The inboard one of two toothed rings that drive a model tank's track. It must reach its shaft past a bearing housing that stands inside it. All distances in mm from a plane 1.4 inboard of the track windows' centre, outboard positive.

1. Track: 18 pins 9.8 apart round the sprocket; every second link has a window 4.9 along by 3.6 across. The links' inner face lies 1.6 inside the pins' line.
2. Housing: 8.7 radius at most, up to 9.2; its bearing's rim, 6.8 radius, up to 10.
3. Shaft: 8 diameter with a flat 3 from the axis, outboard of a 12 flange whose face is at 13.2.
4. The outboard ring's hub, 13.2 across, clamps against it at 21.2.
5. A swing arm passes at -2.4, from 19.8 off the axis; a road wheel at 18.3, from 16 off the axis when it is lifted.
6. Torque: 1.75 N m, perhaps all on this ring.
7. Eighteen rim bolts for looks. Yearly need: 2,000.

The ring has to sit at the track's window while its hub sits 13 mm further out, beyond the housing. A flat web would run into the housing, so I join the two with a bell, about 2 mm thick, that curves over the housing's nose. Being a closed shell it is also stiff in torsion, with no spokes needed where nobody sees them.

Bell, nine teeth and bolt heads come out of one zinc die casting. The ring is 2.8 mm thick, so it has 0.4 mm each side in the window, and its flat back at zero leaves the swing arm 2.4 mm.

The hub runs from the shaft's flange at 13.2 to the joint at 21.2 and is squeezed between flange and outboard hub. Its 8 mm of broached D carry the torque. If this half took all 1.75 N m, the pressure at the flat's edge would be about 93 MPa, which zinc still bears.

The part in FreeCAD (millimetres):

```python
"""Inner sprocket."""

import math

import FreeCAD as App
import Part
from FreeCAD import Vector

TRACK_OUT = 88  # middle of the running gear
RING_Y = (-15.8, 16.8)
TEETH = 9
RING_R, RING_T, RING_BORE_R = 26, 2.8, 18.3
TOOTH = [(25.5, 2.6), (26.3, 2.15), (27.8, 1.75), (29.2, 1.05)]  # radius, half width
RING_BOLTS = (22.5, 18, 2.3, 2.3, 1.1)
SPROCKET_JOINT = 92
SPROCKET_BARREL_R = 6.6
INNER_RING_OUT = TRACK_OUT + RING_Y[0] - RING_T / 2
SHAFT_D = 8
SHAFT_FLAT = 3
FLAT_FROM = 84
UP = Vector(0, 0, 1)


def polyline(*points):
    """Straight lines through (radius, height) points."""
    return Part.makePolygon([Vector(r, 0, z) for r, z in points])


def radius_arc(start, end, radius):
    """The short arc between (radius, height) points; it bulges to the left if the radius is positive."""
    dx, dz = end[0] - start[0], end[1] - start[1]
    chord = math.hypot(dx, dz)
    sagitta = math.copysign(abs(radius) - math.sqrt(radius**2 - chord**2 / 4), radius)
    middle = Vector((start[0] + end[0]) / 2 - dz / chord * sagitta, 0, (start[1] + end[1]) / 2 + dx / chord * sagitta)
    return Part.Arc(Vector(start[0], 0, start[1]), middle, Vector(end[0], 0, end[1])).toShape()


def spin(profile):
    """Revolves a closed profile about Z."""
    return Part.Face(profile).revolve(Vector(0, 0, 0), UP, 360)


def bolt_heads(radius, count, d, level, height, start=0):
    """A ring of cast bolt heads."""
    heads = []
    for i in range(count):
        angle = math.radians(start + i * 360 / count)
        base = Vector(radius * math.cos(angle), radius * math.sin(angle), level - 0.3)
        heads.append(Part.makeCone(d / 2 + 0.05, d / 2 - 0.25, height + 0.3, base))
    return heads


def toothed_ring():
    ring = spin(polyline((RING_R, 0), (RING_R - 0.05, RING_T), (RING_R - 1.2, RING_T), (RING_R - 1.5, RING_BOLTS[3]), (RING_BORE_R + 2, RING_BOLTS[3]), (RING_BORE_R + 1.6, RING_T + 0.4), (RING_BORE_R + 0.15, RING_T + 0.4), (RING_BORE_R, 0), (RING_R, 0)))
    points = [Vector(r, -w, 0) for r, w in TOOTH] + [Vector(r, w, 0) for r, w in reversed(TOOTH)]
    foot = Part.makePolygon(points + points[:1])
    top = foot.makeOffset2D(-RING_T * math.tan(math.radians(1)), 2).Wires[0]
    tooth = Part.makeLoft([foot, top.translated(Vector(0, 0, RING_T))], True, True)
    teeth = [tooth.rotated(Vector(0, 0, 0), UP, i * 360 / TEETH) for i in range(TEETH)]
    return ring.multiFuse(teeth).removeSplitter()


def shaft_hole(start, end):
    """The D that takes the output shaft and its flat, from the parting outward."""
    hole = Part.makeCylinder(SHAFT_D / 2 + 0.01, end - start, Vector(0, 0, start))
    return hole.cut(Part.makeBox(SHAFT_D, SHAFT_D, end - start, Vector(SHAFT_FLAT + 0.01, -SHAFT_D / 2, start)))


shoulder, joint = FLAT_FROM - INNER_RING_OUT, SPROCKET_JOINT - INNER_RING_OUT

# the bell that stands over the final drive
bell = spin(Part.Wire([
    polyline((RING_BORE_R + 0.5, 0), (RING_BORE_R + 0.5, RING_T), (RING_BORE_R - 0.6, RING_T)),
    radius_arc((RING_BORE_R - 0.6, RING_T), (SPROCKET_BARREL_R + 1, shoulder + 1.9), -13),
    polyline((SPROCKET_BARREL_R + 1, shoulder + 1.9), (SPROCKET_BARREL_R + 0.4, shoulder + 2.6), (SPROCKET_BARREL_R, joint), (0, joint), (0, shoulder), (SPROCKET_BARREL_R + 0.4, shoulder)),
    radius_arc((SPROCKET_BARREL_R + 0.4, shoulder), (RING_BORE_R - 2.6, RING_T), 11.5),
    polyline((RING_BORE_R - 2.6, RING_T), (RING_BORE_R - 2.3, 0), (RING_BORE_R + 0.5, 0)),
]))

sprocket = toothed_ring().fuse(bell).removeSplitter()
sprocket = sprocket.multiFuse(bolt_heads(*RING_BOLTS, start=10)).removeSplitter()
sprocket = sprocket.cut(shaft_hole(shoulder, joint))

result = sprocket
Part.show(result)
```
